An unmanned aircraft has ten spare 12 mm sensor holes in its sides. Each needs a blank until a sensor is fitted.

- Datum: the hole's centre on the outer skin.
- Skin: 2 mm thick, nearly straight lengthwise, and curved across to a radius of 105 to 150 mm at eight holes and about 67 mm at the two by the tail.
- Room on the skin: 55 mm lengthwise and 38 mm across, between seams and rivets.
- Load: airflow at about 110 km/h, and vibration.
- It must keep out rain and salt spray, and stay put for years.
- 240 a year.

This is a light cap that must follow a curve, find its own place and stay on. Sintered PA12 makes the curve without a tool, and many covers share one build.

The plate is 52 × 28 mm with 6 mm corners and 0.9 mm thick, since it carries only air load. An 11.6 mm spigot centres it in the hole and reaches 2 mm past the skin. Sintering varies by about 0.3 mm either way, so the largest spigot comes out at 11.9 mm and still enters; one drawn at 11.9 mm could reach 12.2 mm and would not. The smallest, at 11.3 mm, leaves 0.35 mm all round for the adhesive to fill. Behind the plate a 40 × 10 mm pad stands nearly on the skin while the rest is hollowed about 0.5 mm clear. The pad therefore sets the glue line, and small differences in curvature do not make the cover rock. The back is curved for a radius of 130 mm, so at the two tail holes, where the skin curves more tightly, the long edges stand about 1.2 mm clear. The pad is narrower than the hole, so adhesive round the spigot does the sealing. Two ribs, 38 × 4 mm, stand just under 1 mm proud and stiffen the thin plate lengthwise.

CAD program (CadQuery, mm):

```python
"""Port cover. Blanks off a spare sensor port; its back is hollowed to the skin's curve."""

import cadquery as cq

PORT_SIZE, PORT_D = (52, 28), 12

(long, high), curve = PORT_SIZE, 130

skin = cq.Workplane("YZ", origin=(0, 0, -curve + 0.8)).circle(curve - 0.3).extrude(long, both=True)
blank = cq.Workplane("XY").rect(long, high).extrude(3, both=True).edges("|Z").fillet(6)
part = (
    cq.Workplane("YZ", origin=(0, 0, -curve + 0.1))
    .circle(curve + 1.3)
    .extrude(long, both=True)
    .cut(skin)
    .intersect(blank)
)

# spigot, which enters even if sintered 0.3 over size, and the pad that is bonded
spigot = cq.Workplane("XY", origin=(0, 0, -4)).circle((PORT_D - 0.4) / 2).extrude(5)
pad = cq.Workplane("XY", origin=(0, 0, 0.05)).rect(40, 10).extrude(0.95).edges("|Z").fillet(3)

# ribs
ribs = (
    cq.Workplane("XY", origin=(0, 0, 0.9))
    .pushPoints([(0, -6), (0, 6)])
    .rect(38, 4)
    .extrude(1.3)
    .edges("|Z")
    .fillet(1.5)
)

result = part.union(spigot).union(pad).union(ribs)
```
